This block joins the parts of a small glue valve. Datum: the valve's axis at the block's underside; x right, y back, z up; mm.

- A cartridge enters from below: 14 across, 24 long, with a flange 17 × 1.2 at its foot. It carries the glue and has a keyway at the back and a notch at x -5.9, z 15. It must stop at a fixed height, find its angle and lock with one screw reached from the front.
- A motor body, 28 across at its foot, seats on top at z 26, with an M24 × 1 spigot 5.5 long.
- A feed nut, M8 × 1, enters from the left at z 6 and seals in the cartridge.
- The mount's face is at y 14: M3 screws at x ±11, z 7; 3 mm dowels at x ±11, z 21.
- Auger torque: up to 0.3 N m.
- Dealers remove the cartridge for cleaning. 300 a year.

Glue stays inside the cartridge and its sealed feed, so the block can be aluminium. I mill it from 6061, 36 × 28 × 26 mm. The depth leaves 2 mm of wall around the M24 thread.

The cartridge's seat is bored to 14 mm, with a recess 1.2 mm deep where the flange stops. A 3 mm hole in the back at z 4 takes a key pin that turns the cartridge to its angle.

The lock screw crosses the block from the front at x -7.5, z 15. It reaches 1 mm into the bore and fills the cartridge's notch, so the cartridge cannot drop. The key pin keeps it from turning: at 6.5 mm radius the auger's 0.3 N m is only 46 N. The screw's thread is in the last 9 mm, toward the back.

The mount's dowels enter a hole and a slot 4.5 mm deep, which end short of the M24 thread. The lower corners are stepped 4 mm high, except for a boss around the feed port.

CAD program (build123d, mm):

```python
"""Valve block."""

from build123d import *

UP = (0, 0, 1)
DOWN = (0, 0, -1)
FRONT = (0, -1, 0)
BACK = (0, 1, 0)
LEFT = (-1, 0, 0)
CUT = Mode.SUBTRACT


def pm(half, about=0):
    return about - half, about + half


def grid(us, vs):
    return [(u, v) for u in us for v in vs]


PITCH = {2: 0.4, 3: 0.5, 4: 0.7, 5: 0.8, 6: 1, 8: 1.25}
DOWEL_FLOAT = 1  # the second dowel of each pair enters a slot that is this much longer than wide
PIN_L = 8
BLOCK_DOWELS = grid(pm(11), [21])
PIN_SEAT = PIN_L / 2 + 0.5
MOUNT_SCREWS = grid(pm(11), [7])
VALVE_BLOCK = (36, 28, 26)
SPIGOT_Z = 20.5
INLET_Z, LOCK, BLOCK_STEP = 6, (-7.5, 15), (12.5, 4)
CARTRIDGE_D = 14
CARTRIDGE_FLANGE = (17, 1.2)
KEY_PIN_Z = 4
BODY_THREAD = (24, 1)
FEED_THREAD = (8, 1)


def spots(way, level, points, frame=Location()):
    """Places on the face that looks along way; points are its two other coordinates, in the order x, y, z."""
    k = [abs(c) for c in way].index(1)
    return [frame * Location(Plane((*p[:k], level, *p[k:]), z_dir=way)) for p in points]


def contour(points, mode=Mode.ADD):
    """A closed outline in the sketch; a third number rounds that corner."""
    face = Face(Wire.make_polygon([p[:2] for p in points]))
    for u, v, radius in (p for p in points if len(p) == 3):
        face = face.fillet_2d(radius, [face.vertices().sort_by_distance((u, v, 0))[0]])
    add(face, mode=mode)


def both_sides(points):
    return points + [(-p[0], *p[1:]) for p in reversed(points)]


def rect(us, vs, radius=0, mode=Mode.ADD):
    with Locations((sum(us) / 2, sum(vs) / 2)):
        size = abs(us[1] - us[0]), abs(vs[1] - vs[0])
        RectangleRounded(*size, radius, mode=mode) if radius else Rectangle(*size, mode=mode)


def drill(places, d, depth):
    with Locations(*places):
        Cylinder(d / 2, depth, align=(Align.CENTER, Align.CENTER, Align.MAX), mode=CUT)


def lead_in(places, d, size):
    with Locations(*places):
        Cone(d / 2, d / 2 + size, size, align=(Align.CENTER, Align.CENTER, Align.MAX), mode=CUT)


def seat(places, d, depth, lead=0.3):
    """A reamed or bored hole with its lead-in."""
    drill(places, d, depth)
    lead_in(places, d, lead)


def hole_and_slot(places, d, depth, lead=0.3):
    """Seats for a pair of dowels: a reamed hole, and a slot of that width which points at it and takes up the scatter of their distance."""
    first, second = places
    seat([first], d, depth, lead)
    mouth = Plane(second.position, x_dir=second.position - first.position, z_dir=second.z_axis.direction)
    with BuildSketch(mouth) as slot:
        SlotCenterToCenter(DOWEL_FLOAT, d)
    extrude(slot.sketch, amount=-depth, mode=CUT)
    lead_in([mouth.location * Pos(u, 0, 0) for u in pm(DOWEL_FLOAT / 2)], d, lead)
    with BuildSketch(Plane(mouth.origin, x_dir=mouth.y_dir, z_dir=mouth.x_dir)) as flanks:
        contour(both_sides([(d / 2, -lead), (d / 2 + lead, 0)]))
    extrude(flanks.sketch, amount=DOWEL_FLOAT / 2, both=True, mode=CUT)


def tap(places, m, depth):
    """A blind thread, drilled three pitches deeper."""
    drill(places, m, depth)
    drill(places, m - PITCH[m], depth + 3 * PITCH[m])


def on_axis(z, way=UP):
    return spots(way, z, [(0, 0)])


width, depth, height = VALVE_BLOCK
with BuildPart() as piece:
    with BuildSketch():
        RectangleRounded(width, depth, 1.5)
    extrude(amount=height)
    drill(on_axis(height), BODY_THREAD[0], height - SPIGOT_Z + 1.5)
    drill(on_axis(height), BODY_THREAD[0] - BODY_THREAD[1], height - SPIGOT_Z + 3.1)
    with BuildSketch():  # stepped lower corners; the feed port keeps its boss
        rect((BLOCK_STEP[0], width), pm(depth))
        for side in (-1, 1):
            rect((-width, -BLOCK_STEP[0]), (side * 5.5, side * depth), 5.2)
    extrude(amount=BLOCK_STEP[1], mode=CUT)
    drill(on_axis(0, DOWN), CARTRIDGE_FLANGE[0] + 0.5, CARTRIDGE_FLANGE[1])  # the cartridge's flange stops here
    seat(on_axis(CARTRIDGE_FLANGE[1], DOWN), CARTRIDGE_D, height)
    seat(spots(BACK, depth / 2, [(0, KEY_PIN_Z)]), 3, depth / 2)
    hole_and_slot(spots(BACK, depth / 2, BLOCK_DOWELS), 3, PIN_SEAT)
    drill(spots(LEFT, -width / 2, [(0, INLET_Z)]), FEED_THREAD[0], width / 2)
    drill(spots(FRONT, -depth / 2, [LOCK]), 3.1, depth - 9)
    drill(spots(BACK, depth / 2, [LOCK]), 3, 9)
    tap(spots(BACK, depth / 2, MOUNT_SCREWS), 3, 7)

result = piece.part
```
